A garden wind wheel needs a fixed axle that stands out forward from the top of its stake. The datum is where the vertical stake axis crosses the horizontal wheel axis.

- Stake: a 7 ± 0.04 mm tube whose top is 10 mm below the datum. Push fit by hand; friction holds the heading.
- Wheel hub: 69.8 mm long, with two 4.8 mm bearing bores. Its rear face, 5.3 to 7.5 mm in diameter, takes 3.6 N of thrust. The rearmost blade film is 10 mm ahead of that face and must be at least 50 mm in front of the tube.
- Retaining cap: 4.5 mm bore, 9 mm deep to a flat floor. Three sprung hooks, 3.8 mm across, lie 0.9 to 1.2 mm inside its rear face, with 45° backs ending at 1.55 mm. The hub needs 1.2 mm of end play.

Dry running, sun and rain; 500,000 a year.

One black polypropylene moulding can be socket, arm and spindle together. It lies flat in the mould, with a side core for the socket.

The film needs 50 mm in front of a tube of 3.5 mm radius, so the thrust shoulder must be at least 43.5 mm ahead of the datum. I put it at 45 mm, which gives 51.5 mm. The arm is a cross of 2 mm ribs, 7.5 mm overall, because a solid bar would sink.

The spindle is 4.5 mm, which gives 0.3 mm running play. Hub, end play and cap depth add up to its length: 69.8 + 1.2 + 9 = 80 mm. Its end stops the cap, so the cap can't clamp the hub. A groove 2 mm wide and 3.85 mm in diameter takes the hooks, and a long chamfer at the tip spreads them. The 0.4 mm root fillet ends at 5.3 mm, the width of the hub's opening.

The socket is 20 mm deep, with three flats 0.1 mm tight, so its wall bends and a hand can seat it.

The model, in FreeCAD:

```python
"""Elbow axle. The origin is where the stake's axis meets the spindle's; the socket looks down, the spindle along -y."""

import math
import FreeCAD as App
import Part
from FreeCAD import Vector

FILM = 0.2
BLADES = 4  # on each of the wheel's two film sheets
ROTOR_DEPTH = 48  # along the hub, from a sheet's centre to the first of its blade ends
WALL, DRAFT = 1.5, 0.6
RING_H = 5.5
SLOT = 1
BARB_L = 2
FILM_PLAY = 0.3  # slack along the hub at each stack of film, so that the ring that holds it can snap on
END_PLAY = 1.2
SPINDLE_D, SPINDLE_ROOT_R, SPINDLE_LEAD, SPINDLE_LEAD_L = 4.5, 0.4, 0.5, 3
ARM_D, ARM_L, RIB, SHOULDER_D = 7.5, 45, 2, 8.5
ELBOW_DROP, ELBOW_SOCKET, KNEE_R = 30, 20, 1
CAP_SOCKET = 9
HOOK_AT = 1.2
HOOK_BACK = 0.35  # a 45 degree ramp behind each hook, so that it strips off the core pin unharmed
GROOVE_D, GROOVE_W, HOOK_PLAY = 3.85, 2, 0.2
TUBE_D = 7
SOCKET_D = 9.2  # outside of the socket
GRIP, GRIP_FLATS, GRIP_LOBE_R, GRIP_LEAD = 0.1, 3, 3.15, 3  # a socket: interference, flats, radius between them, lead-in
MOUTH_D, STOP_BORE = 7.6, 6  # at a socket's mouth and beyond its ledge
SLOPE = math.tan(math.radians(DRAFT))
REAR_STACK, FRONT_STACK = 2 * FILM, (2 * BLADES + 1) * FILM
FLANGE_SPAN = ROTOR_DEPTH - REAR_STACK - 2 * FILM_PLAY
REAR_SPIGOT, FRONT_SPIGOT = (FILM_PLAY + stack + RING_H + BARB_L + SLOT + WALL for stack in (REAR_STACK, FRONT_STACK))
REAR_FLANGE = END_PLAY / 2 + REAR_SPIGOT
CAP_AT = REAR_FLANGE + FLANGE_SPAN + FRONT_SPIGOT + END_PLAY / 2
SPINDLE_L = CAP_AT + CAP_SOCKET


def socket(depth, beyond):
    """The room for a tube's end, from the mouth at z = 0. Three parallel flats grip the tube, and the lobes between
    them stay clear of it, so the wall bends and need not stretch. A smaller bore goes on beyond the ledge."""
    grip, stop = (TUBE_D - GRIP) / 2, STOP_BORE / 2
    corner_r = grip / math.cos(math.pi / GRIP_FLATS)
    angles = [math.pi / 2 + 2 * math.pi * i / GRIP_FLATS for i in range(GRIP_FLATS)]
    corners = [Vector(corner_r * math.cos(a), corner_r * math.sin(a), 0) for a in angles]
    lobed = Part.Face(Part.makePolygon(corners + corners[:1])).extrude(Vector(0, 0, depth))
    lobed = lobed.makeFillet(GRIP_LOBE_R, [e for e in lobed.Edges if e.BoundBox.ZLength > depth / 2])
    profile = [(0, 0), (MOUTH_D / 2, 0), (grip - GRIP / 2, GRIP_LEAD), (stop, GRIP_LEAD), (stop, depth),
               (stop - SLOPE * beyond, depth + beyond), (0, depth + beyond), (0, 0)]
    bore = Part.Face(Part.makePolygon([Vector(x, 0, z) for x, z in profile]))
    bore = bore.revolve(Vector(0, 0, 0), Vector(0, 0, 1), 360)
    return lobed.fuse(bore)


elbow = Part.makeCylinder(SOCKET_D / 2, ELBOW_DROP + ARM_D / 2 + WALL, Vector(0, 0, -ELBOW_DROP))
elbow = elbow.makeFillet(KNEE_R, [e for e in elbow.Edges if e.BoundBox.ZMin > 0])

# cross-ribbed arm
arm_l = ARM_L - WALL
arm = Part.makeBox(ARM_D, arm_l, RIB, Vector(-ARM_D / 2, -arm_l, -RIB / 2)).fuse(
    Part.makeBox(RIB, arm_l, ARM_D, Vector(-RIB / 2, -arm_l, -ARM_D / 2))
)

spindle_r = SPINDLE_D / 2
tip = -ARM_L - SPINDLE_L
groove = -(ARM_L + CAP_AT + HOOK_AT + HOOK_BACK + HOOK_PLAY)
shoulder = Part.makePolygon([
    Vector(0, -ARM_L + WALL, 0),
    Vector(SHOULDER_D / 2, -ARM_L + WALL, 0),  # thrust shoulder
    Vector(SHOULDER_D / 2, -ARM_L, 0),
    Vector(spindle_r + SPINDLE_ROOT_R, -ARM_L, 0),
])
bend = SPINDLE_ROOT_R * (1 - math.sqrt(0.5))
root = Part.Arc(
    Vector(spindle_r + SPINDLE_ROOT_R, -ARM_L, 0),
    Vector(spindle_r + bend, -ARM_L - bend, 0),
    Vector(spindle_r, -ARM_L - SPINDLE_ROOT_R, 0),
).toShape()
shaft = Part.makePolygon([
    Vector(spindle_r, -ARM_L - SPINDLE_ROOT_R, 0),
    Vector(spindle_r, groove + GROOVE_W, 0),  # groove for the cap's hooks
    Vector(GROOVE_D / 2, groove + GROOVE_W, 0),
    Vector(GROOVE_D / 2, groove, 0),
    Vector(spindle_r, groove, 0),
    Vector(spindle_r, tip + SPINDLE_LEAD_L, 0),  # leads through the hub and spreads the cap's fingers
    Vector(spindle_r - SPINDLE_LEAD, tip, 0),
    Vector(0, tip, 0),
    Vector(0, -ARM_L + WALL, 0),
])
spindle = Part.Face(Part.Wire(shoulder.Edges + [root] + shaft.Edges))
spindle = spindle.revolve(Vector(0, 0, 0), Vector(0, 1, 0), 360)

room = socket(ELBOW_SOCKET, ELBOW_DROP - ELBOW_SOCKET + ARM_D / 2).translated(Vector(0, 0, -ELBOW_DROP))

result = elbow.fuse(arm).fuse(spindle).cut(room).removeSplitter()
Part.show(result)
```
